Four of these posts a year hold a robot arm's stowed hand, or a flight tool, to a spacecraft's deck during launch: a 45° titanium cone comes down on the post's axis, 22 mm across at 96 mm above the deck and ending in a 12 mm face at 91 mm, and an M6 release bolt draws it down with 8 kN. The bolt's unit is a 24 mm case 32 mm long, with a 6 mm stub on top, a 10 mm hexagon 8 mm long below, a plug on one side and an M4 thread in the other at half its height; it must go in, be tightened by spanner and come out while the post stays on the deck. The deck has four M6 threads on a 62 mm circle round an 18 mm cable hole, and launch at 20 g pushes the cone sideways with 2 kN.

The post is round apart from one window, so it is turned from 6061 bar, then milled and anodised.

A 24.2 mm bore from below takes the release unit and ends 14 mm under the top. The conical seat is 6 mm deep, which leaves 8 mm of metal between them. The cone presses on it from above and the case from below, so the 8 kN stays in a short clamp and doesn't load the rest of the post.

The unit is 46 mm long with its stub and hexagon. A window of 25 × 52 mm in the back lets it in sideways and leaves 12 mm under the hexagon for a spanner. One M4 screw from the front keeps the case from turning meanwhile.

The window weakens the 42 mm body. At its lower edge 2 kN × 63 mm gives 126 N m, about 47 MPa, which 6061 bears easily. Its corners have 5.2 mm radii. A 76 mm flange, 8 mm thick, takes the four deck screws.

CAD program (FreeCAD, mm):

```python
"""Launch lock. A launch lock: a cone seats in its top, and the release bolt in its bore holds that down. One screw keeps the bolt's case in, and from turning."""

import math
import FreeCAD as App
import Part
from FreeCAD import Vector

LEAD = 0.5  # lead-in chamfer
CLEAR = {4: 4.5, 6: 6.6}
CONE_D = 22
CONE_TIP = 12
POST_D, POST_HIGH, POST_PCD = 48, 96, 62
POST_FLANGE = (14, 8)
POST_WEB = 14
RELEASE_D = 24
RELEASE_LONG = 32
POST_WINDOW = (25, 52, 5.2)
RELEASE_SCREW_R = 17
Y = Vector(0, 1, 0)
Z = Vector(0, 0, 1)


def half_section(*corners):
    """Half the section of a round piece about z. A corner is (diameter, z), or (diameter, z, chamfer)."""
    spots, points = [Vector(c[0] / 2, 0, c[1]) for c in corners], []
    for k, (corner, spot) in enumerate(zip(corners, spots)):
        beside = (spots[k - 1], spots[(k + 1) % len(spots)])
        points += [spot + (other - spot).normalize() * corner[2] for other in beside] if len(corner) > 2 else [spot]
    return Part.Face(Part.makePolygon(points + [points[0]]))


def circle_of(pcd, angles, z=0):
    return [Vector(pcd / 2 * math.cos(math.radians(a)), pcd / 2 * math.sin(math.radians(a)), z) for a in angles]


def evenly(count, start=0):
    return [start + k * 360 / count for k in range(count)]


def post_window(depth):
    wide, high, corner = POST_WINDOW
    window = Part.makeBox(wide, depth, high, Vector(-wide / 2, 0, POST_HIGH - POST_WEB - high))
    along_y = [e for e in window.Edges if e.BoundBox.YLength > depth / 2 and e.BoundBox.XLength < 0.1 and e.BoundBox.ZLength < 0.1]
    return window.makeFillet(corner, along_y)


d, high, (more, flange), bore, flank = POST_D, POST_HIGH, POST_FLANGE, RELEASE_D + 0.2, (CONE_D - CONE_TIP) / 2 + 1
section = half_section((bore, 0, LEAD), (POST_PCD + more, 0, LEAD), (POST_PCD + more, flange, 1), (d - 6, flange), (d - 6, high, 1), (CONE_D, high), (CONE_D - 2 * flank, high - flank),
                       (CLEAR[6], high - flank), (CLEAR[6], high - POST_WEB), (bore, high - POST_WEB))
piece = section.revolve(Vector(0, 0, 0), Z, 360)

# The case's screw is half way down the release bolt
screw = Vector(0, -RELEASE_SCREW_R, high - POST_WEB - RELEASE_LONG / 2)
cuts = [post_window(d / 2),
        Part.makeCylinder(7.5 / 2, d / 2, screw, -Y),
        Part.makeCylinder(CLEAR[4] / 2, RELEASE_SCREW_R, screw, Y)]
cuts += [Part.makeCylinder(CLEAR[6] / 2, flange, spot) for spot in circle_of(POST_PCD, evenly(4, 45))]
for tool in cuts:
    piece = piece.cut(tool)

result = piece.removeSplitter()
Part.show(result)
```
